Under a palletizing robot's wrist hangs this beam, which carries four bottle grippers in a row. From its middle, the robot's mounting plate bears on top over 276 mm of length and 180 mm of width, with M8 holes 120 mm either way along it and 22.5 and 67.5 mm either way across. Grippers sit underneath at 150 and 450 mm on both sides, each with M8 screws 45 mm apart across and 84 mm along. Line builders must be able to shift them on site without drilling. Each station weighs 25 kg with its full bottle, and stops double that load. A valve block goes on one side, and a cover plate closes one end. The hall is wet. 2,000 are needed a year.

Shifting stations without drilling calls for slots along the whole length, so I take a slotted extrusion in 6063-T6. It is sawn to 1,310 mm and anodised against the wet.

The section is 90 × 180 mm with 10 mm T-slots on a 45 mm grid. The slots then lie at 22.5 and 67.5 mm from the middle, under the mounting plate's holes, and suit the grippers' 45 mm spacing. Side slots take the valve block.

Strength is ample. The outer lips alone give 2.3 million mm⁴. Two stations outside the plate's screws, at double load, bend the beam with about 177 N m, which is some 3 MPa.

Hollow cells between the slots save weight that the robot would otherwise carry. Four M8 threads in one end hold the cover plate; nothing else is machined.

CAD program (FreeCAD, mm):

```python
"""Gripper beam. z runs along it from the end that the cover plate closes, so its middle is at z = 655; x runs across it and y up."""

import math

import FreeCAD as App
import Part
from FreeCAD import Vector


def corners(u, v):
    return [(u, v), (-u, v), (-u, -v), (u, -v)]


def four_ways(quarter):
    """A whole outline from its first quarter."""
    return [(su * u, sv * v) for su, sv in corners(1, 1) for u, v in quarter[:: su * sv]]


BEAM_WIDTH, BEAM_HEIGHT, BEAM_LENGTH, BEAM_GRID, END_PLATE = 180, 90, 1310, 45, 6.35
SLOTS, SIDE_SLOTS = [BEAM_GRID * k for k in (-1.5, -0.5, 0.5, 1.5)], [-BEAM_GRID / 2, BEAM_GRID / 2]
SLOT = [(5, 0), (5, 5), (10, 5), (10, 10), (6, 14.5)]

# M8 x 30 screws hold the end plate
M, PITCH, TAP_DRILL, SCREW_LENGTH = 8, 1.25, 6.8, 30
END_BOLTS = corners(SLOTS[-1], SIDE_SLOTS[-1])


def outline(points):
    """A polygon."""
    vectors = [Vector(x, y, 0) for x, y in points]
    return Part.Face(Part.makePolygon(vectors + vectors[:1]))


def drill_shape(d, depth, tap, tap_depth):
    point = d / 2 / math.tan(math.radians(59))
    profile = [(0, 0), (tap / 2, 0), (tap / 2, tap_depth), (d / 2, tap_depth), (d / 2, depth), (0, depth + point)]
    vectors = [Vector(r, 0, z) for r, z in profile]
    face = Part.Face(Part.makePolygon(vectors + vectors[:1]))
    return face.revolve(Vector(0, 0, 0), Vector(0, 0, 1), 360)


def beam_section():
    """Outline and hollows of the slotted 90 x 180 profile."""
    w, h = BEAM_WIDTH / 2, BEAM_HEIGHT / 2
    notch = [(-u, v) for u, v in SLOT] + SLOT[::-1]
    quarter = [(w - v, SIDE_SLOTS[1] + u) for u, v in notch] + [(w, h - 2), (w - 2, h)] + [(x - u, h - v) for x in SLOTS[:1:-1] for u, v in notch]
    cell = four_ways([(20.5, 13), (13, 20), (13, 28), (9, 33), (9, 41)])
    end_cell = [(70, 13), (77, 9), (86, 9), (86, -9), (77, -9), (70, -13)]
    return four_ways(quarter), [[(x + u, v) for u, v in cell] for x in (-BEAM_GRID, 0, BEAM_GRID)] + [[(way * u, v) for u, v in end_cell] for way in (-1, 1)]


thread = math.ceil(SCREW_LENGTH - END_PLATE + 2 * PITCH)
tapped_hole = drill_shape(TAP_DRILL, thread + 2 * PITCH, M, thread)
BEAM_HOLES = [tapped_hole.translated(Vector(x, y, 0)) for x, y in END_BOLTS]

shape, hollows = beam_section()
along = Vector(0, 0, BEAM_LENGTH)

beam = outline(shape).extrude(along)
beam = beam.cut([outline(h).extrude(along) for h in hollows])
result = beam.cut(BEAM_HOLES)
Part.show(result)
```
